Road wheels of a tracked robot roll on the inside of a rubber track, in pairs that straddle its guide lugs, and this part is the running surface of one wheel. The aluminium wheel disc offers a plain cylinder 93 mm across and 26 mm wide; the rolling diameter has to be 105 mm, and the lugs pass 2 mm from the disc's inner face. One wheel carries up to 1.1 kN when the suspension is fully sprung, at 1.35 m/s, in water, grit and mud. With 28 on each robot, 2,800 are needed a year.

Between the 93 mm seat and the 105 mm rolling diameter there is room for 6 mm of rubber. Natural rubber suits the grit and the constant flexing, and a hard grade of about 80 Shore A keeps so thin a layer from squashing under 1.1 kN.

A loose ring could creep round the plain cylinder or walk off sideways toward the lugs. The tyre is therefore pressed and vulcanised directly onto the disc, which stands in the mould as an insert. With 2,800 a year, a simple mould pays.

It is exactly as wide as the disc, 26 mm, so it takes nothing from the 2 mm beside the lugs. Both outer edges are rounded to 3 mm, which leaves 20 mm of flat tread and no sharp corner to tear when the track shifts sideways.

CAD program (build123d, mm):

```python
"""Tyre. z runs outward along the wheel's axis from the middle of the track; the disc's inner face lies at z = 38."""

from build123d import *

CUT = Mode.SUBTRACT
WHEEL_D = 105
TYRE_T = 6
DISC_IN = 38
DISC_OUT = 64


def rod(d, start, end, at=((0, 0),), plane=Plane.XY, mode=Mode.ADD):
    with BuildSketch(plane.offset(start)) as section:
        with Locations(*at):
            Circle(d / 2)
    extrude(section.sketch, end - start, dir=plane.z_dir, mode=mode)


def holes(d, at=((0, 0),), start=-500, end=500, plane=Plane.XY):
    rod(d, start, end, at, plane, CUT)


with BuildPart() as tyre:
    rod(WHEEL_D, DISC_IN, DISC_OUT)
    fillet(tyre.edges().filter_by(GeomType.CIRCLE), 3)
    holes(WHEEL_D - 2 * TYRE_T)

result = tyre.part
```
